- This piece ties one frame of an articulated robot stiffly to the horn of the servo ahead. It also carries a separate flat lower arm that pivots under that servo.
- Datum: the frame's front face, middle of its widest line; forward and up positive.
- Frame: 2.9 mm holes at x ±21, z −4.5. Its own servo, 29 mm long, presses forward on the piece there with up to 160 N.
- Servo ahead: upright axis at x 7.5, 77 mm forward. Horn's top face at z 21.7, 7 mm wide, with an M2 centre screw and tapped M2 holes 19 and 24 mm aft of the axis.
- Lower arm: top face at z −17, x 7.5, with M2 clearance holes 8 and 14 mm forward; screws come from below.
- Load: 1.1 N m about the axis at stall.
- Indoors; 10 a year.

The stalled servo decides the section. Its moment twists the upright stem, and 10 × 2 mm of 5052-H32 gives 1,100 / (0.29 × 10 × 2²) = 95 MPa against 110 at yield in shear. That is tight but holds, so I stay with 2 mm sheet.

The blank is laser-cut and bent twice, with a 2 mm inside radius. The upper flange runs forward to the servo's axis and lies on the horn, with a 2.4 mm hole on the axis and two more over the horn's threads. The three screws leave the horn no play. The lower flange is only a foot, ending 18 mm forward, so the brake can reach both bends. It is tapped M2 at 8 and 14 mm for the lower arm.

A 52 × 10 mm crossbar spreads the load to the frame and stops its servo. It bows away from the stiff servo, which then bears on it near both ends, 7.5 mm from the studs, with 80 N each. At stall the stem's moment adds 1,100 / 42 = 26 N at one stud. Beside the stem, up to 23.5 mm from that stud, the bar sees about (80 × 7.5 + 26 × 23.5) / 6.7 = 181 MPa, under the 193 yield but tight too. Its 2.5 mm holes take press-in studs.

The model, in build123d:

```python
"""Medium bracket. Its long arm is screwed to the horn ahead.

The origin lies on the front face of the frame, here called the rib; y runs aft, so forward is -y.
"""

from collections import namedtuple
from build123d import *

Servo = namedtuple("Servo", "name length width height ears ear_z hole_x hole_y hole shaft collar collar_h cover spline teeth spline_h screw arm_t reach tube_start stall speed amps fuse")
MICRO = Servo("Micro", 22.8, 12.2, 22.7, 32.3, 15.9, 27.8, 0, 2, 5.3, 11.6, 4, 5.6, 4.8, 21, 3.2, 2, 2, 24, 10, 0.15, 500, 0.6, 0.2)
MEDIUM = Servo("Medium", 29, 14, 28, 40, 20.5, 35, 0, 2.4, 7.5, 11.6, 2, 7, 4.8, 21, 4, 2, 2, 30, 11, 0.3, 400, 0.7, 0.25)
LARGE = Servo("Large", 40.4, 20, 38, 54.5, 28, 48, 10, 4.4, 10.1, 13, 2.5, 10, 5.9, 25, 4, 3, 2.5, 42, 10, 0.6, 315, 1.1, 0.35)
HORN_HOLES = (6, 11)  # tapped M2, from the arm's tip
IDLER_H = 2.5
Rib = namedtuple("Rib", "servo half up down floor slot hole top_hole top_z upper side notch step screw_x tape_half")
SMALL_RIB = Rib(MICRO, 42.5, 38.5, 27, -14.3, (12.5, 8.5, 20.2, 3), 9.5, 6.5, 31.5, (21, 25), (31, 8), (12.5, -22), (4.5, -18.5), 18, 30)
HEAD_RIB = SMALL_RIB._replace(slot=(12.5, 11.5, 18.3, 1.5))
MEDIUM_RIB = Rib(MEDIUM, 48, 45, 28, -14.3, (12.5, 12.5, 24.5, 1), 9.5, 8, 37, (21, 32), (38, 8), (15, -22), (6, -18.5), 21, 35)
LARGE_RIB = Rib(LARGE, 59, 57.5, 34.5, -19, (17, 17, 33, 1), 10.5, 8.5, 46, (20, 43.5), (46.5, 7), (19, -28), (8, -22.5), 26, 35)
THIN, THICK = 3, 6
SCREW_PLAY = 0.4
M2_CLEAR = 2 + SCREW_PLAY
STUD = 2.5
SHEET = 2  # the medium bracket's thickness
BAR_Z, BAR_H, BAR_END = -4.5, 10, 5  # the crossbar, which lies on the rib
STEM_W, CORNER_R = 10, 1
Fork = namedtuple("Fork", "t bend stem foot screws")
FORKS = {MEDIUM_RIB: Fork(SHEET, 2, STEM_W, 18, (8, 14)), LARGE_RIB: Fork(3, 4, 14, 21, (11, 17))}
END_PLAY = 0.4
Segment = namedtuple("Segment", "rib t piece hand link pitch span swing spigot sag roll", defaults=(0, 0, 0))
SEGMENTS = dict(enumerate([
    Segment(HEAD_RIB, THICK, "Head rib", -1, "tube", 70, 65, -62, 26, 6, 18),
    Segment(SMALL_RIB, THIN, "Small white rib", -1, "tube", 78, 80, -6, 34, 9, 14),
    Segment(MEDIUM_RIB, THIN, "Medium white rib", -1, "tube", 95, 80, 2, 42, 12, -7),
    Segment(LARGE_RIB, THIN, "Large clear rib", -1, "tube", 76, 65, -1, 16, 7),
    Segment(LARGE_RIB, THICK, "Thick clear rib", 1, "tube", 94, 45, 8, 34, 5),
    Segment(LARGE_RIB, THICK, "Thick white rib", 1, "tube", 94, 45, -7, 34, -3, 18),
    Segment(LARGE_RIB, THICK, "Thick white rib", 1, "tube", 76, 45, 7, 16, -2),
    Segment(LARGE_RIB, THICK, "Thick white rib", 1, "tube", 94, 85, 6, 34, -1),
    Segment(LARGE_RIB, THIN, "Large clear rib", 1, "bracket", 94, 90, 11),
    Segment(LARGE_RIB, THIN, "Large clear rib", 1, "bracket", 94, 90, -8),
    Segment(LARGE_RIB, THIN, "Large clear rib", 1, "tube", 91, 45, -5, 34, 3),
    Segment(MEDIUM_RIB, THIN, "Medium clear rib", 1, "bracket", 84, 80, 13),
    Segment(MEDIUM_RIB, THIN, "Medium white rib", 1, "bracket", 84, 80, -11),
    Segment(MEDIUM_RIB, THIN, "Medium white rib", 1, "tube", 79, 80, 12, 34, -3),
    Segment(MEDIUM_RIB, THIN, "Medium clear rib", 1, "tube", 78, 80, 1, 34, -3),
    Segment(SMALL_RIB, THICK, "Small clear rib", 1, "tube", 74, 65, 6, 34, -3),
    Segment(SMALL_RIB, THICK, "Small clear rib", 1, "tube", 82, 65, 23, 42, -6, 19),
    Segment(SMALL_RIB, THICK, "Tail plate", 1, None, 0, 0, 0),
], start=1))
FRONT = Plane.XZ  # x across and y up in a sketch; it extrudes forward


def arm_height(servo):
    """The middle of the horn's arm above the case's foot."""
    return servo.height + servo.collar_h + servo.spline_h + servo.arm_t / 2


def spine(rib):
    """The height of horn and link in a rib's frame."""
    return rib.floor + arm_height(rib.servo)


def span(x0, x1, y0, y1):
    return Pos((x0 + x1) / 2, (y0 + y1) / 2) * Face.make_rect(abs(x1 - x0), abs(y1 - y0))


def rib_screws(rib):
    return [(-rib.screw_x, BAR_Z), (rib.screw_x, BAR_Z)]


def web(rib, low, high, stem):
    """The crossbar and the upright stem of a bracket, as they lie on the rib."""
    x = rib.servo.shaft
    with BuildSketch() as outline:
        with Locations((0, BAR_Z)):
            RectangleRounded(2 * (rib.screw_x + BAR_END), BAR_H, 2)
        add(span(x - stem / 2, x + stem / 2, low, high))
        fillet([v for v in outline.vertices() if abs(abs(v.X - x) - stem / 2) < 0.01 and abs(abs(v.Y - BAR_Z) - BAR_H / 2) < 0.01], CORNER_R)
        with Locations(*rib_screws(rib)):
            Circle(STUD / 2, mode=Mode.SUBTRACT)
    return outline.sketch


def outer_bend(rib):
    """The outside radius of a bracket's bends."""
    return FORKS[rib].t + FORKS[rib].bend


def elbow(rib, z, way):
    """Section of the bend that turns a stem forward, starting at height z, upward (1) or downward (-1)."""
    outside = outer_bend(rib)
    with BuildSketch(Plane.YZ.offset(rib.servo.shaft)) as section:
        with Locations((-outside, z)):
            Circle(outside)
            Circle(FORKS[rib].bend, mode=Mode.SUBTRACT)
        add(span(-outside, 0, z, z + way * outside), mode=Mode.INTERSECT)
    return section.sketch


def pivot_arm_top(rib):
    return rib.floor - IDLER_H - END_PLAY / 2


def bracket_sizes(rib):
    """Where the stem bends below and above, and how far ahead of the rib the servo's axis lies."""
    pitch = next(g.pitch for g in SEGMENTS.values() if g.rib is rib and g.link == "bracket")
    return pivot_arm_top(rib) + outer_bend(rib), spine(rib) + rib.servo.arm_t / 2 - FORKS[rib].bend, pitch - rib.servo.width / 2


def arm_outline(rib, eye_w, eye_hole, screws):
    """From above, from the end of the bend forward to the servo's axis."""
    x, root, stem, ahead = rib.servo.shaft, -outer_bend(rib), FORKS[rib].stem, bracket_sizes(rib)[2]
    with BuildSketch() as outline:
        with BuildLine():
            Polyline((x - eye_w / 2, -ahead), (x - stem / 2, root), (x + stem / 2, root), (x + eye_w / 2, -ahead))
            ThreePointArc((x + eye_w / 2, -ahead), (x, -ahead - eye_w / 2), (x - eye_w / 2, -ahead))
        make_face()
        with Locations((x, -ahead)):
            Circle(eye_hole / 2, mode=Mode.SUBTRACT)
        with Locations(*[(x, -y) for y in screws]):
            Circle(M2_CLEAR / 2, mode=Mode.SUBTRACT)
    return outline.sketch


def horn_screws(rib):
    """How far ahead of the rib a bracket is screwed to the horn's arm."""
    return [bracket_sizes(rib)[2] - rib.servo.reach + back for back in HORN_HOLES]


def bracket_arm(rib):
    return arm_outline(rib, STEM_W, rib.servo.screw + SCREW_PLAY, horn_screws(rib))


def bracket_foot(rib):
    x, fork = rib.servo.shaft, FORKS[rib]
    with BuildSketch() as outline:
        add(span(x - fork.stem / 2, x + fork.stem / 2, -fork.foot, -outer_bend(rib)))
        fillet(outline.vertices().group_by(Axis.Y)[0], CORNER_R)
        with Locations(*[(x, -y) for y in fork.screws]):
            Circle(1, mode=Mode.SUBTRACT)  # tapped M2
    return outline.sketch


rib = MEDIUM_RIB

(low, high, _), fork = bracket_sizes(rib), FORKS[rib]
with BuildPart() as bracket:
    extrude(FRONT * web(rib, low, high, fork.stem), amount=fork.t, dir=(0, -1, 0))
    for knee, way, flange in ((high, 1, bracket_arm(rib)), (low, -1, bracket_foot(rib))):
        extrude(elbow(rib, knee, way), amount=fork.stem / 2, both=True)
        extrude(Plane.XY.offset(knee + way * fork.bend) * flange, amount=fork.t, dir=(0, 0, way))

result = bracket.part
```
